- Body of a small linear axis: carries guide rail, thrust-bearing support and two end plates, and bolts to a machine.
- Datum: underside, centre line, tail end. 40 mm wide, 330 long; screw axis 50 up.
- Rail: 12 wide, underside 19.5 up, from 0 to 280. M3 screws at 15 and every 25 after, reaching 4.5 into the base.
- Support: 12.1 wide tongue, also 19.5 up, from 285 to 307. M4 threads above the base at 289.5 and 302.5; 4 mm dowel at 296, standing 4 down.
- End plates: M4 screws at ±10, 10 up, reaching 7.6 in at the tail and 8.6 at the motor end; 3 mm dowels at ±17, 17 up, reaching 5 in.
- Machine: M5 square nuts, 8 × 2.7, in two rows 20 apart underneath, added with end plates on. The same nuts hold sensors at the sides; six are put into one side slot before the end plates go on.
- Thrust 1.0 kN either way at the screw.
- Indoors; 1,000 a year.

Nuts that slide along the body need undercut slots, and 330 m a year justifies a die for them. So the base is a 6063-T6 extrusion, sawn and then milled.

Rail and support sit at the same height, so one groove, 12.15 wide and 0.5 deep, takes both and keeps them in line. The middle cavity saves weight and leaves a 5 mm roof under the groove, enough for the rail screws' 4.5 mm. The support's screws come up through 8 mm counterbores that end 14.7 above the underside; 4.8 mm remains under their heads, which stay well inside the body.

The dowel passes the thrust on at 1,000 / (4 × 3.3) = 76 MPa in its hole, between the chamfers, moderate for this alloy. Two extruded holes are tapped M4 at each end, 11 deep. The small dowel holes fit in the upper corners with about 1.3 mm to the slots. A 9 × 14 window at mid length in each underside slot lets an 8 mm nut in.

The part in build123d (millimetres):

```python
"""Base, drawn with y up from the underside and z along it from the tail end."""

from math import radians, tan
from build123d import *

PITCH = {2: 0.4, 2.5: 0.45, 3: 0.5, 4: 0.7, 5: 0.8, 6: 1}
CLEARANCE = {2: 2.2, 2.5: 2.7, 3: 3.4, 4: 4.5, 5: 5.5}
CBORE_D = {2.5: 4.8, 3: 6, 4: 8}
DRILL_ANGLE = 140
EDGE = 0.3  # broken edges
LEAD_IN = 0.5  # mouths of seats, ends of shafts
SLIP = 0.02  # the holes in which the plates' dowels slide are so much wider
REAM_STOCK, REAM_ROOM = 0.2, 1  # a reamer's pilot hole is so much narrower and deeper
STROKE = 200
BASE_W, BASE_H, BASE_L = 40, 20, STROKE + 130
BASE_R, PROFILE_R = 1, 0.4
SLOT_X, SLOT_OPEN, SLOT_LIP = 10, 5.2, 1.5
SLOT_W, SLOT_DEPTH = 8.4, 4.7
NUT_WINDOW_W, NUT_WINDOW_L, NUT_WINDOW_R = 9, 14, 3.5  # the mounting nuts drop into the underside slots here
NUT_WINDOWS = [(x, BASE_L / 2) for x in (-SLOT_X, SLOT_X)]
VOID = [(3.8, 2), (3.8, 6), (5.8, 8), (5.8, 12), (3.3, 14.5)]  # right half of the middle cavity
CORE_HOLES = [(x, BASE_H / 2) for x in (-SLOT_X, SLOT_X)]
CORE_THREAD = 11
SEAT_W, SEAT_DEPTH = 12.15, 0.5  # one milled seat carries the bearing support and the MGN12 rail, which is laid against one flank
TAIL_T = 9
PLATE_DOWELS = [(x, 17) for x in (-17, 17)]  # in the base's upper corners, they put each plate's bore on the screw's axis
PLATE_DOWEL_D = 3
PLATE_DOWEL_SOCKET = 6
SUPPORT_T = 10
FOOT_L = 12
SUPPORT_L = SUPPORT_T + FOOT_L
SUPPORT_SCREWS = [SUPPORT_L / 2 + k * 6.5 for k in (-1, 1)]
SUPPORT_CBORE = VOID[-1][1] + 0.2  # from the underside into the roof of the cavity
DOWEL_D = 4
DOWEL_SOCKET = 4.3  # reamed depth in the base
COUPLING_GAP = 35
RAIL_L = STROKE + 80
RAIL_PITCH = 25
RAIL_END = 15
RAIL_HOLES = range(RAIL_END, RAIL_L, RAIL_PITCH)
BASE_Y = TAIL_T
MOTOR_PLATE_Y = BASE_Y + BASE_L
SUPPORT_Y = MOTOR_PLATE_Y - COUPLING_GAP - SUPPORT_T
SUPPORT_AT = SUPPORT_Y - BASE_Y
RAIL_Z = BASE_H - SEAT_DEPTH


def upward(x, y, z):
    """A place on a piece's top, whose z points up."""
    return Pos(x, y, z) * Rot(-90, 0, 0)


def downward(x, y, z):
    """A place on a piece's underside, whose z points down."""
    return Pos(x, y, z) * Rot(90, 0, 0)


def turned(points):
    """A solid of revolution about z from (radius, z) corners."""
    with BuildPart() as solid:
        with BuildSketch(Plane.XZ):
            Polygon(*points, align=None)
        revolve(axis=Axis.Z)
    return solid.part


def tap_drill(size):
    return size - PITCH[size]


def point(d):
    """Length of a drill's point."""
    return d / 2 / tan(radians(DRILL_ANGLE / 2))


def blind_hole(d, depth, drill_d, drill_depth):
    """A tapped or reamed hole down from z = 0, with its pilot hole and the drill's point."""
    return turned([(0, 0), (d / 2, 0), (d / 2, -depth), (drill_d / 2, -depth), (drill_d / 2, -drill_depth), (0, -drill_depth - point(drill_d))])


def dowel_hole(d, depth, fit=0):
    return blind_hole(d + fit, depth, d - REAM_STOCK, depth + REAM_ROOM) + seat(d + fit, 1, EDGE)


def socket(d, depth):
    """A hole down from z = 0 with a chamfered mouth, reamed as far as the drill's point."""
    return turned([(0, 0), (d / 2 + EDGE, 0), (d / 2, -EDGE), (d / 2, -depth), (0, -depth - point(d - REAM_STOCK))])


def seat(d, depth, lead_in=LEAD_IN):
    """A flat-bottomed bore down from z = 0 with a chamfered mouth."""
    return turned([(0, 0), (d / 2 + lead_in, 0), (d / 2, -lead_in), (d / 2, -depth), (0, -depth)])


ON_FLOOR = (Align.CENTER, Align.CENTER, Align.MIN)
FLIP = Rot(0, 180, 0)


def base_section():
    mouths = [Pos(x, BASE_H) for x in (-SLOT_X, SLOT_X)] + [Pos(x, 0) * Rot(0, 0, 180) for x in (-SLOT_X, SLOT_X)]
    mouths += [Pos(side * BASE_W / 2, BASE_H / 2) * Rot(0, 0, -90 * side) for side in (-1, 1)]
    with BuildSketch() as section:
        Rectangle(BASE_W, BASE_H, align=(Align.CENTER, Align.MIN))
        with Locations(*mouths):
            Rectangle(SLOT_OPEN, 2 * SLOT_DEPTH, mode=Mode.SUBTRACT)
            with Locations((0, -(SLOT_LIP + SLOT_DEPTH) / 2)):
                Rectangle(SLOT_W, SLOT_DEPTH - SLOT_LIP, mode=Mode.SUBTRACT)
        corners = section.vertices().sort_by_distance((0, BASE_H / 2, 0))
        fillet(corners[:-4], PROFILE_R)
        fillet(section.vertices().sort_by_distance((0, BASE_H / 2, 0))[-4:], BASE_R)
        Polygon(*VOID, *[(-x, y) for x, y in reversed(VOID)], align=None, mode=Mode.SUBTRACT)
        fillet(section.face().inner_wires()[0].vertices(), BASE_R)
        with Locations(*CORE_HOLES):
            Circle(tap_drill(4) / 2, mode=Mode.SUBTRACT)
    return section.sketch


section = base_section()
with BuildPart() as base:
    extrude(section, BASE_L, dir=(0, 0, 1))
    with Locations((0, BASE_H)):
        Box(SEAT_W, 2 * SEAT_DEPTH, BASE_L, align=ON_FLOOR, mode=Mode.SUBTRACT)
    with Locations(*[upward(0, RAIL_Z, z) for z in RAIL_HOLES]):
        Hole(3 / 2, BASE_H / 2)
    for end in (FLIP, Pos(0, 0, BASE_L)):
        with Locations(*[end * Pos(*at) for at in CORE_HOLES]):
            Hole(4 / 2, CORE_THREAD)
        with Locations(*[end * Pos(*at) for at in PLATE_DOWELS]):
            add(socket(PLATE_DOWEL_D + SLIP, PLATE_DOWEL_SOCKET), mode=Mode.SUBTRACT)
    with BuildSketch(Plane.XZ), Locations(*NUT_WINDOWS):
        RectangleRounded(NUT_WINDOW_W, NUT_WINDOW_L, NUT_WINDOW_R)
    extrude(amount=-SLOT_DEPTH, mode=Mode.SUBTRACT)
    with Locations(*[downward(0, 0, SUPPORT_AT + z) for z in SUPPORT_SCREWS]):
        CounterBoreHole(CLEARANCE[4] / 2, CBORE_D[4] / 2, SUPPORT_CBORE, BASE_H)
    with Locations(upward(0, RAIL_Z, SUPPORT_AT + SUPPORT_L / 2)):
        add(dowel_hole(DOWEL_D, DOWEL_SOCKET), mode=Mode.SUBTRACT)

result = base.part
```
